Eighteen times in each exhibit robot, 360 a year, something has to fix a wheel, gear or bracket to a 6 mm shaft with a 0.5 mm deep flat. The shafts measure 5.96 to 6 mm.

Take the face against which the driven piece lies as datum. That piece has an 8 mm centre hole, 8.2 mm in the printed sprockets and wheels, which must locate it, and clearance holes for 6-32 screws on a 16 mm circle, 90° apart. The thinnest stack there is 2.66 mm. In some places a second piece is screwed to the back of the same part, through the other pair of holes. On the four motor shafts the driven piece is a sprocket, whose flat 28 mm boss lies on the datum face; the 23 mm cup in that boss opens the other way and takes the screw heads. The motor's own boss stands 9 mm behind the datum there. In three places it carries nothing and only stops the shaft endways.

A stalled servo puts up to 3.6 N m through the shaft joint. Between the front and the back piece it can reach 5.8 N m. It has to come off again for service with a hex key.

It is a small round part with a bore, a face and a pilot that must agree, so I turn it from 6061-T6 bar and then drill and tap it in a jig. The body is 22 mm in diameter, which leaves 1.25 mm of metal outside the 6-32 threads, and 8 mm long, which clears the motor's boss by 1 mm.

A pilot of 7.9 mm, 3 mm long, locates the driven piece in its 8 mm hole, with 0.05 mm of play a side (0.15 mm in the printed pieces), and passes right through the thinnest one. Four 6-32 threads run through the body on the 16 mm circle, so two can serve the front and two the back. With two screws 16 mm apart, 5.8 N m puts about 360 N on each.

For the shaft I use a 10-32 set screw on the flat, at the middle of the body. Its 4.83 mm hole leaves 1.6 mm of metal above and below. It lies at 45° between two of the threaded holes and misses both. A 0.4 mm chamfer leads the shaft in.

The part in FreeCAD (millimetres):

```python
"""Drive hub. For the motors' 6 mm shafts and the drive axles."""

import math
import FreeCAD as App
import Part
from FreeCAD import Vector

RING_R = 8
THREAD_D = 3.5
SET_SCREWS = {"Set screw": ("6-32 x 5/16", THREAD_D, 7.9), "Drive set screw": ("10-32 x 1/4", 4.83, 6.35)}
DRIVE_BORE = 6
HUB_D, HUB_H, PILOT_D, PILOT_H = 22, 8, 7.9, 3
EDGE = 0.4  # lead-in chamfers


def polar(radius, angle, centre=(0, 0)):
    return centre[0] + radius * math.cos(math.radians(angle)), centre[1] + radius * math.sin(math.radians(angle))


def hub_threads():
    """The four tapped holes lie between the directions of the set screw, which is at +x."""
    return [polar(RING_R, 45 + 90 * k) for k in range(4)]


bore = DRIVE_BORE
set_screw = "Drive set screw"

profile = [
    (bore / 2 + EDGE, -HUB_H),
    (HUB_D / 2 - EDGE, -HUB_H),
    (HUB_D / 2, -HUB_H + EDGE),
    (HUB_D / 2, -EDGE),
    (HUB_D / 2 - EDGE, 0),
    (PILOT_D / 2, 0),
    (PILOT_D / 2, PILOT_H - EDGE / 2),
    (PILOT_D / 2 - EDGE / 2, PILOT_H),
    (bore / 2, PILOT_H),
    (bore / 2, -HUB_H + EDGE),
]
points = [Vector(r, 0, z) for r, z in profile]
hub = Part.Face(Part.makePolygon(points + points[:1])).revolve(Vector(0, 0, 0), Vector(0, 0, 1), 360)

holes = [Part.makeCylinder(THREAD_D / 2, HUB_H, Vector(x, y, -HUB_H)) for x, y in hub_threads()]
holes.append(Part.makeCylinder(SET_SCREWS[set_screw][1] / 2, HUB_D, Vector(0, 0, -HUB_H / 2), Vector(1, 0, 0)))

result = hub.cut(holes).removeSplitter()
Part.show(result)
```
